A quadcopter's action camera floats on four rubber dampers, and this part is the fixed base under them. In mm from the body's centre, with the nose toward -y, the dampers sit at (±20.5, -90) and (±15.5, -38); each has a 6.5 neck, 10 flanges and a groove for 1.5 sheet. The base rests on two 5 mm posts at (±16, -82.5), held by M3 screws from above, and on a steel self-clinching standoff with a 4.2 shank at (0, -60). It also traps the upper tabs of a pilot camera's bracket, 7 wide and 1.5 thick, at (±10, -77). The propellers leave 36 mm each side of the centreline. The camera presses with 9.6 N at full throttle. No glass or carbon fibre; 100 a year.

The clinched standoff decides the material. Its steel head has to make the sheet flow into the groove of the shank, so I use 6061-T6, which is softer than the stronger 7075-T6. The sheet is 1.5 mm, to suit the damper grooves, and is milled and anodised. The 4.2 mm clinch hole keeps sharp edges, while the post holes get a 0.3 mm lead-in.

The camera's load centre, at y = -64, falls between the standoff and the posts, but only 4 mm from the standoff, which takes 9.6 x 18.5 / 22.5 = 7.9 N. The screws hold the plate down when the camera sways.

Round ears of 6 mm radius surround the front dampers. They back the whole 10 mm flange and leave 2.75 mm of metal round each hole. The plate is 66 mm across at its widest, inside the propellers' limit. The tab slots are 1.6 mm wide, with relieved ends so that square-cornered tabs enter. A spare pair of damper holes lies at y = -56.

The model, in build123d:

```python
"""Damper plate. Screwed from above to the two posts, and clinched to one standoff as its rear foot. Posts and foot are screwed to the frame from below, so the mount lifts off whole."""

from build123d import *

HOLE = 3.2
LEAD_IN = 0.3
PLATE_T = 1.5
MOUNT_FOOT = (0, -60)
PLATE_R = 2
POST_AT = (16, 82.5)
TAB_SLOT_AT, TAB_SLOT_SPAN, TAB_SLOT_W, TAB_SLOT_END = (10, 77), 7, 1.6, (4.5, 2)  # for a 1.5 mm bracket
CLINCH_D = 4.2
FRONT_DAMPER, REAR_DAMPER, SPARE_DAMPER_Y = (20.5, -90), (15.5, -38), -56
DAMPER_NECK = 6.5
EAR_R, BASE_FRONT, BASE_CORNER, BASE_EAR = 6, -86.5, (33, -41), (9, -26.5)
REAR_NOTCH = (6.5, -46.5)
REAR_NOTCH_R = 6
EAR_TIP_R = 2.5


def both(*points):
    """Each point and its mirror image across x = 0."""
    return [(side * x, y) for x, y in points for side in (1, -1)]


def symmetric(*half):
    """The outline whose right half runs through these points, from -y to +y."""
    return [*half, *((-x, y) for x, y in reversed(half) if x)]


def corners_at(sketch, points):
    return [sketch.vertices().sort_by_distance((x, y, 0))[0] for x, y in points]


POSTS = both((POST_AT[0], -POST_AT[1]))
DAMPERS = both(FRONT_DAMPER, REAR_DAMPER)


def tab_slots(y):
    """A pair of slots with relieved ends for the tabs of a pilot camera's bracket."""
    with BuildSketch() as slots:
        with Locations(both((TAB_SLOT_AT[0], y))):
            Rectangle(TAB_SLOT_SPAN, TAB_SLOT_W)
            with GridLocations(TAB_SLOT_SPAN, 0, 2, 1):
                SlotOverall(*TAB_SLOT_END, rotation=90)
    return slots.sketch


def at_height(z, points):
    return [(x, y, z) for x, y in points]


ear_x, ear_y = FRONT_DAMPER
with BuildPart() as plate:
    with BuildSketch() as plan:
        ear = [(ear_x - EAR_R, ear_y), (ear_x + EAR_R, ear_y)]
        throat, notch = (ear_x - EAR_R, BASE_FRONT), (BASE_EAR[0], REAR_NOTCH[1])
        Polygon(*symmetric(throat, *ear, BASE_CORNER, BASE_EAR, notch), align=None)
        with Locations(both(FRONT_DAMPER)):
            Circle(EAR_R)
        for point, radius in ((throat, EAR_TIP_R), (BASE_CORNER, PLATE_R), (BASE_EAR, EAR_R), (notch, REAR_NOTCH_R)):
            fillet(corners_at(plan, both(point)), radius)
    extrude(amount=PLATE_T)
    with Locations(*DAMPERS, *both((ear_x, SPARE_DAMPER_Y))):
        Hole(DAMPER_NECK / 2)
    extrude(tab_slots(-TAB_SLOT_AT[1]), amount=PLATE_T, mode=Mode.SUBTRACT)  # for the upper tabs of the pilot camera's bracket
    with Locations(at_height(PLATE_T, POSTS)):
        CounterSinkHole(HOLE / 2, HOLE / 2 + LEAD_IN, counter_sink_angle=90)
    with Locations(MOUNT_FOOT):  # left sharp for the clinch
        Hole(CLINCH_D / 2)

result = plate.part
```
